Each of the two motors in a small toy car drives its gear train through a pinion on the shaft. Distances are from the motor's mounting face.

- Shaft: 1.0 mm across, knurled where the pinion sits, ending at 4.2 mm.
- Gear case surface around the shaft: at 1.8 mm.
- Driven wheel: 27 teeth, module 0.3, 20 degrees, profile shift -0.3, 8.5 mm across, axis 5.4 mm away. Its teeth lie from 2.1 to 3.9 mm, with 0.15 mm of end play each way.
- Reduction 3:1, with about 0.07 mm of backlash so that scatter in the parts can't jam the mesh.
- Torque 0.2 mN m at 13,500 rpm, and 0.33 mN m when the motor is held.
- It must not slip on the shaft.
- Closed, lightly greased case at room temperature; quiet running matters.
- 400,000 a year, at the lowest cost.

A 3:1 step from 27 teeth means nine teeth on a pitch circle of only 2.7 mm. At standard proportions the root would leave 0.50 mm of material round the bore. A profile shift of +0.3 raises this to 0.59 mm and thickens the teeth at their base; it also matches the wheel's -0.3, so the centre distance stays at 5.4 mm. The tip is held to 3.4 mm across.

I mould it in nylon, since cutting 400,000 such pinions would cost far more. The bore is 0.96 mm on the 1.0 mm shaft. That stretches the material by about 4%, which nylon tolerates. At the shaft's surface, 0.33 mN m asks for 0.7 N of grip. The knurl bites into the bore, so this doesn't rest on friction alone as the nylon relaxes.

The pinion is 2.15 mm long against the wheel's 1.8 mm, so the teeth stay fully engaged when the wheel floats. A 0.12 mm chamfer starts the bore on the shaft.

The part in OpenSCAD (millimetres):

```openscad
// Pinion. z = 0 is its end toward the motor, pressed on to 1.95 mm from the motor's mounting face.

$fn = 96;

MODULE = 0.3;
PINION_TEETH = 9;
SHIFT = 0.3;
BACKLASH = 0.07;
PINION_TIP_D = 3.4;
LAYER = 2.15;
MOTOR_SHAFT_D = 1;

eps = 0.01;

// The points of an arc from a through b to c, less than half a turn.
function arc(a, b, c, steps = 12) =
    let (
        u = b - a,
        v = c - a,
        d = 2 * (u.x * v.y - u.y * v.x),
        centre = a + [v.y * (u * u) - u.y * (v * v), u.x * (v * v) - v.x * (u * u)] / d,
        p = a - centre,
        q = c - centre,
        r = norm(p),
        start = atan2(p.y, p.x),
        sweep = atan2(p.x * q.y - p.y * q.x, p * q)
    )
    [for (i = [0:steps]) let (t = start + sweep * i / steps) centre + r * [cos(t), sin(t)]];

// A plain hole up along z from z = 0, with a chamfer at its mouth.
module bore(d, end, lead_in) {
    translate([0, 0, -eps])
        cylinder(d = d, h = end + 2 * eps);
    translate([0, 0, -eps])
        cylinder(r1 = d / 2 + lead_in + eps, r2 = d / 2, h = lead_in + eps);
}

// Involute teeth, 20 degrees, the first one along +x; pinions are shifted out.
module teeth(count) {
    pressure = 20;
    pitch = MODULE * count / 2;
    base = pitch * cos(pressure);
    root = pitch - MODULE * (1.25 - SHIFT);
    tip = PINION_TIP_D / 2;
    thick = MODULE * (PI / 2 + 2 * SHIFT * tan(pressure)) - BACKLASH / 2;

    function spot(r, k, side) =
        let (
            roll = acos(min(base / r, 1)),
            angle = 360 * k / count
                + side * ((thick / 2 / pitch + tan(pressure) - tan(roll)) * 180 / PI - pressure + roll)
        )
        r * [cos(angle), sin(angle)];

    polygon([
        for (k = [0:count - 1]) each concat(
            [spot(root, k, -1)],
            arc(spot(base, k, -1), spot((base + tip) / 2, k, -1), spot(tip, k, -1)),
            arc(spot(tip, k, 1), spot((base + tip) / 2, k, 1), spot(base, k, 1)),
            [spot(root, k, 1)]
        )
    ]);
}

difference() {
    linear_extrude(LAYER)
        teeth(PINION_TEETH);
    bore(MOTOR_SHAFT_D - 0.04, LAYER, 0.12);
}
```
